- Closes a push-button box from below; taken off to reach the wiring.
- The box is a sheet tray, open downward, 87 x 307 mm inside and 62 mm deep.
- Each short end wall has one 4.5 mm hole, in its middle and 14 mm above the lower rim. A 4.2 x 9.5 mm tapping screw comes in from outside.
- Wires hang to 8 mm above the rim. At the short ends the tray is empty for 20 mm inward.
- Load: an occasional push by hand.
- Indoors, dusty. Nothing should stand below the rim, where people reach under the box.
- 150 a year.

The screws come in sideways, so the lid needs something upright for them to bite. I fold a strip of 2 mm DC01 into a shallow U with a 22 mm flange at each end. A flat lid would need extra tabs inside the tray.

The floor lies level with the tray's rim and leaves 6 mm under the wires. Each flange has a 3.3 mm pilot hole 14 mm up, in which the tapping screw cuts its own thread. The 22 mm height leaves 8 mm of sheet above the hole's centre.

Across the tray the lid is 86 mm wide, with 0.5 mm of play on each side. Lengthwise it measures 306 mm over its flanges, which gives 0.5 mm of play at each end for the folding tolerance. At 307 mm, size for size with the tray, any plus in folding would make it jam. Leaning the flanges inward wouldn't cure that, because the lid would stay 307 mm long at its bends. The two screws draw flanges and walls together.

The model, in CadQuery:

```python
"""Button lid."""

import cadquery as cq

PANEL = (90, 310, 62)
PANEL_T = 1.5
LID_T = 2
LID_SCREW_Z, PILOT_HOLE = 14, 3.3  # for 4.2 mm tapping screws


def make_button_lid():
    width = 2 * (PANEL[0] / 2 - PANEL_T - 0.5)
    y = PANEL[1] / 2 - PANEL_T - 0.5 - LID_T  # with play at each end for the folding tolerance
    inside = (
        cq.Workplane("XY", origin=(0, 0, LID_T))
        .box(width, 2 * y, 22 - LID_T, centered=(True, True, False))
        .edges("|X and <Z")
        .fillet(LID_T)
    )
    return (
        cq.Workplane("XY")
        .box(width, 2 * (y + LID_T), 22, centered=(True, True, False))
        .edges("|X and <Z")
        .fillet(2 * LID_T)
        .cut(inside)
        .faces(">Y")
        .workplane(origin=(0, 0, LID_SCREW_Z))
        .hole(PILOT_HOLE)
    )


result = make_button_lid()
```
